Needed 300 times a year, this is the body of an upright servo motor of 9 N m (27 at peak) that stands between two walls 152 mm apart. Measured up from the motor's mounting face, a front flange with a 110 mm spigot ends at z 16 and is tied on by four M6 at (36, 51) and its quarter-turn copies; the steel stator, 110.15 across, lies at z 38 to 94 and must stay tight up to 150 °C; a 20 × 47 × 14 bearing starts at z 110 with a 2 mm wave spring behind it; a brake 86 across and 28 long sits at z 130 on three M6 at 72 PCD, with a resolver above it; and a lid, on four M6 at the same places as the flange's, closes the top at z 192. Four M8 mounting screws at (±52, ±52) must be reached from above, and an M20 × 1.5 socket enters a side that faces neither wall, at z 173. From it, leads go down past the brake to the stator, and one goes to an M4 earth screw in the body.

The stator's heat has to get out and the outline isn't round, so I cast the body in A356. A die wouldn't pay at 300 a year; a sand pattern parted at mid-length does, with 1.5° draft toward both ends.

The body is 130 mm square with hollow corners, through which a key reaches the mounting screws. Everything that locates is bored on the lathe: stator, bearing seat, and a 3 mm recess that centres the brake. A wall from z 110 to 130 carries the bearing and the brake.

The stator is shrunk in by 0.15 mm. From 20 to 150 °C aluminium outgrows steel by about 110 × 130 × 9.5e-6 = 0.136 mm, so 0.014 mm of grip remains at the drawn sizes. An H7 bore, up to 0.035 mm wider, would lose it, so the bore must be held to 110 +0/−0.035 mm and the stator to no less than 110.15. An M6 set screw in the stator's slot keeps it from turning. The tie screws' threads leave about 4 mm of metal to the bore, but only 2.3 mm to the hollow corners at the body's ends, where the draft widens the hollows. A screw tightened to 9 kN over 16 mm of thread stresses that wall by about 9000 × tan 30° / (π × 6 × 16) × 3 / 2.3 = 22 MPa, which A356 bears easily.

CAD program (CadQuery, mm):

```python
"""Wrist motor housing."""

import math
import cadquery as cq

DRAFT = 1.5
SNUG = 0.01
SLIP = 0.04
POINT = 118
PITCH = {3: 0.5, 4: 0.7, 5: 0.8, 6: 1, 8: 1.25, 10: 1.5, 12: 1.75, 16: 2, 20: 2.5, 24: 3}

# A servo motor; z runs back from its mounting face.
side = 130
bolt = (8, 52)  # thread, offset in x and y
notch = 13
tie = (36, 51)
flange = 16
bore = 110
stack = (38, 94)  # the stator's iron, from and to
wall = (110, 130)  # the middle wall, from and to
room = 104
end = 192
rear = (20, 47, 14)  # bearing: bore, outside, width
brake = (18, 86, 28)  # bore, outside, length
socket = (20, 23, 35)  # thread, body, length
BRAKE_PILOT = 3


def polar(r, angle):
    return r * math.cos(math.radians(angle)), r * math.sin(math.radians(angle))


def circle_of(count, pcd, start=0):
    return [polar(pcd / 2, start + 360 * k / count) for k in range(count)]


def revolved(profile):
    """Points (diameter, z) turned about the z axis."""
    return cq.Workplane("XZ").polyline([(d / 2, z) for d, z in profile]).close().revolve(360, (0, 0), (0, 1))


def stepped(z, *steps, edge):
    """Points (diameter, z) of a bore from z through steps (diameter, end), with its outer corners chamfered."""
    points = []
    sizes = [math.inf, *(d for d, _ in steps), math.inf]
    for (d, end), before, after in zip(steps, sizes, sizes[2:]):
        if before - d > 3 * edge:
            points += [(d + 2 * edge, z), (d, z + edge)]
        else:
            points += [(d, z)]
        if after - d > 3 * edge:
            points += [(d, end - edge), (d + 2 * edge, end)]
        else:
            points += [(d, end)]
        z = end
    return points


def tapped(face, spots, d, depth):
    """Cutters for blind tapped holes in a face, whose z points out of the metal. The depth is the thread's."""
    core = round(d - PITCH[d] + 0.01, 1)
    drilled = depth + 3 * PITCH[d]  # Depth of the drill's full diameter.
    tip = drilled + core / 2 / math.tan(math.radians(POINT / 2))
    cutter = revolved([(0, 0), (d, 0), (d, -depth), (core, -depth), (core, -drilled), (0, -tip)]).val()
    return face.pushPoints(spots).eachpoint(lambda loc: cutter.moved(loc), True)


def up(z):
    return cq.Workplane("XY", origin=(0, 0, z))


def down(z):
    return cq.Workplane(cq.Plane(origin=(0, 0, z), xDir=(1, 0, 0), normal=(0, 0, -1)))


def front(z):
    return cq.Workplane("XZ", origin=(0, -side / 2, z))


def flipped(spots):
    """The same spots, seen from below."""
    return [(x, -y) for x, y in spots]


def motor_outline():
    """A square with hollow corners, through which the mounting screws are reached."""
    half, middle = side / 2, bolt[1] + 4
    inner = middle - notch
    # ends of each line and of the arc after it
    corner = [
        ((half, inner - 4), (half - 4, inner)),
        ((middle, inner), (inner, middle)),
        ((inner, half - 4), (inner - 4, half)),
    ]
    outline = cq.Workplane("XY").moveTo(half, 4 - inner)
    for c, s in ((1, 0), (0, 1), (-1, 0), (0, -1)):
        for (x0, y0), (x1, y1) in corner:
            outline = outline.lineTo(x0 * c - y0 * s, x0 * s + y0 * c)
            outline = outline.tangentArcPoint((x1 * c - y1 * s, x1 * s + y1 * c), relative=False)
    return outline.close()


x, y = tie
tie_spots = [(x, y), (-y, x), (-x, -y), (y, -x)]
brake_spots = circle_of(3, brake[1] - 14)
ledge = wall[1] + BRAKE_PILOT

motor_housing_bore = stepped(
    flange,
    (bore, stack[1]),
    (bore - 6, wall[0]),
    (rear[1] + SNUG, wall[1] - 4),
    (rear[1] - 8, wall[1]),
    (brake[1] + SLIP, ledge),
    (room, end),
    edge=0.5,
)

housing = (
    motor_outline()
    .extrude((end - flange) / 2, taper=DRAFT)
    .mirror("XY", union=True)
    .translate((0, 0, (flange + end) / 2))
    .cut(revolved([(0, flange), *motor_housing_bore, (0, end)]))
)

housing = (
    housing
    .cut(tapped(up(ledge), [polar(brake[1] / 2 + 4.5, -65)], 4, 10))
    .cut(tapped(down(flange), flipped(tie_spots), 6, 19))
    .cut(tapped(up(end), tie_spots, 6, 15))
)

# through the middle wall
housing = (
    housing
    .copyWorkplane(up(wall[1]))
    .pushPoints(brake_spots)
    .circle(6 / 2)
    .cutBlind(wall[0] - wall[1])
    .copyWorkplane(up(ledge))
    .pushPoints([(0, -brake[1] / 2 - 4.5)])
    .circle(7 / 2)
    .cutBlind(wall[0] - ledge)
)

# the motor's socket
housing = (
    housing
    .copyWorkplane(front(end - 19))
    .circle((socket[0] + 10) / 2)
    .cutBlind(-3)
    .copyWorkplane(front(end - 19))
    .circle(socket[0] / 2)
    .cutBlind(-((side - room) / 2 + 3))
)

# Its set screw stands in the stator's slot, and clocks it.
housing = (
    housing
    .copyWorkplane(front(sum(stack) / 2))
    .circle(6 / 2)
    .cutBlind(-((side - bore) / 2 + 2))
)

result = housing
```
